Design the end piece that supports a 35 mm guide rod in the foot end plate of a pipe-welding frame. The far end of the rod is fixed. Here it must be free to slide, because the welded plate may sit 1 mm off either way.

Datum is the plate's outer face. The plate is 10 mm thick and the rod ends 2 mm behind it. In the rod's end is a 24 mm bore, 8 mm deep, with an M12 thread beyond. The M12 socket screw, with a lock washer of 21.1 mm outside diameter, may pull with 40 kN.

In front of one rod the plate has a 24 mm hole, in front of the other a slot 24.1 mm wide and 30.1 mm long, along which that rod may stand 3 mm off centre. Both openings should stay covered against mud and rain. Each rod rests here with about 0.6 kN. Plan for 800 a year.

If the screw clamped a rim against the plate, the rod could not slide. So the pilot is made long enough to bottom in the rod: 8 mm of bore, 2 mm of gap, 10 mm of plate and 1 mm more, 21 mm in all. The rim then stands 1 mm clear of the plate, which is the error allowed on that side.

The pilot measures 23.96 mm, which slips into both the rod and the plate. The lock washer lies within that diameter, so the screw's force runs straight down the pilot. A 13 mm hole and a 1 mm chamfer leave 246 mm² at its tip: 40,000/246 = 163 N/mm², which C45 stands.

The rim only covers the opening, so 3 mm is thick enough. With the rod 3 mm off centre, the far end of the slot is 18 mm from the cap's centre. A diameter of 39 mm still covers it by more than 1 mm.

It is turned from bar and zinc-plated.

The model, in CadQuery:

```python
"""Rod cap. The screw's force runs straight down the pilot into the rod; the rim only covers the hole.

z = 0 is the rim's inner face, 1 mm outside the plate's outer face; z points outward, away from the rod."""

import cadquery as cq

CHAMFER = 1
SLIP = 0.04
CLEAR = {6: 6.6, 8: 9, 10: 11, 12: 13}
PLATE_T = 10
PILOT_DEPTH = 8
CAP_PILOT_D, END_GAP, CAP_GAP = 24, 2, 1  # the cap's pilot bottoms in the rod and slides in the foot plate, with a gap on either side of it
CAP_D, CAP_T = 39, 3
CAP_PILOT_L = CAP_GAP + PLATE_T + END_GAP + PILOT_DEPTH

pilot, tip = CAP_PILOT_D - SLIP, -CAP_PILOT_L
disc = (
    cq.Workplane("XY")
    .circle(CAP_D / 2)
    .extrude(CAP_T)
    .union(cq.Workplane("XY").circle(pilot / 2).extrude(tip))
    .faces("<Z or >Z")
    .edges()
    .chamfer(CHAMFER)
    .faces(">Z")
    .workplane(origin=(0, 0, CAP_T))
    .hole(CLEAR[12])
)

result = disc
```
